On a cutting machine's carriage, a geared motor drives a sliding beam through a pinion and rack. This part carries the drive above the rack. Datum: the pinion's axis at the part's underside; x along the beam, y away from it.
- Two 20 mm posts carry it at x = ±64, y = 26; M6 threads in their tops.
- The drive's foot, 100 x 60 mm, takes M6 screws at x = ±40, y = ±15 and shifts 2 mm either way in y.
- The pinion, 32 mm over its teeth, is lowered through.
- Two M12 x 1 limit switches stand upright at x = ±62, y = −21.
- Thin side covers have inner faces at x = ±173.5. A 15 mm buffer at y = −21, reaching from −15 to 11 mm in height, strikes either one with 360 N. The covers are cut away there for the rack up to 0.5 mm, so it lands from 0.5 to 11 mm.
- The beam's back is at y = −34; switch targets pass 1.25 mm below the datum.
- 200 a year.

Everything here mounts on one level, so a flat plate does it: 10 mm 6061, laser-cut, then drilled and tapped in a jig. Ten millimetres gives the M6 drive screws full thread and the M12 x 1 switches ten turns, so each switch's height is set by turning it.

The main body is 160 mm wide, enough for posts and switches. Along the front edge, a 24 mm deep strip widens to 346 mm. Its ends stop 0.5 mm from each side cover, right behind the place where the buffer lands. The blow then goes into the plate, on the flat between its rounded corners, and doesn't dent the cover. The round buffer touches only a narrow upright band, but even if that is just 3 mm wide, 360 N on 3 x 9.5 mm is 13 MPa, which is little for 6061.

A 40 mm hole passes the 32 mm pinion with room for the 2 mm of mesh adjustment. The front edge at y = −31 stays 3 mm off the beam. The post screws are countersunk flush.

The model, in CadQuery:

```python
"""Motor shelf."""

import cadquery as cq

CLEAR = {3: 3.4, 4: 4.5, 5: 5.5, 6: 6.6, 8: 9, 10: 11, 12: 13.5}
SUNK_HEAD = 2.24  # ISO 10642 head over thread diameter
SWITCH_D = 12
MODULE = 1
PINION_TEETH = 30
RACK_SIZE = 15
PINION_R = MODULE * PINION_TEETH / 2
PINION_OUT = RACK_SIZE - MODULE + PINION_R  # from the rack's back to the pinion's axis
PLATE_T, SHEET_T = 10, 1.5
CAR_W = 350
INNER_W = CAR_W - 2 * SHEET_T
SHELF_W, SHELF_Y, SHELF_PILLAR, X_SWITCH_X, PINION_HOLE = 160, (-31, 43), (64, 26), 62, 40
SHELF_WING = (INNER_W - 1, 24)  # it backs both sides where the X buffers meet them
MOTOR_SLOTS = (30, 80)
BEAM_Y = 410
BEAM_RACK_IN = 43
BEAM_STOP_IN = 51
X_DRIVE_Y = BEAM_Y + BEAM_RACK_IN + PINION_OUT


def both_halves(half):
    return [*half, *[(-x, y) for x, y in reversed(half)]]


X_SWITCHES = both_halves([(X_SWITCH_X, BEAM_Y + BEAM_STOP_IN - X_DRIVE_Y)])

front = cq.Workplane("XY", origin=(0, SHELF_Y[0], 0))
wing = front.box(*SHELF_WING, PLATE_T, centered=(True, False, False))

shelf = (
    front.box(SHELF_W, SHELF_Y[1] - SHELF_Y[0], PLATE_T, centered=(True, False, False))
    .union(wing)
    .edges("|Z")
    .fillet(5)
    .faces(">Z")
    .workplane(origin=(0, 0, 0))
    .hole(PINION_HOLE)
    .rarray(*MOTOR_SLOTS[::-1], 2, 2)
    .hole(6)
    .pushPoints(X_SWITCHES)
    .hole(SWITCH_D)
    .pushPoints(both_halves([SHELF_PILLAR]))
    .cskHole(CLEAR[6], SUNK_HEAD * 6, 90)
)

result = shelf
```
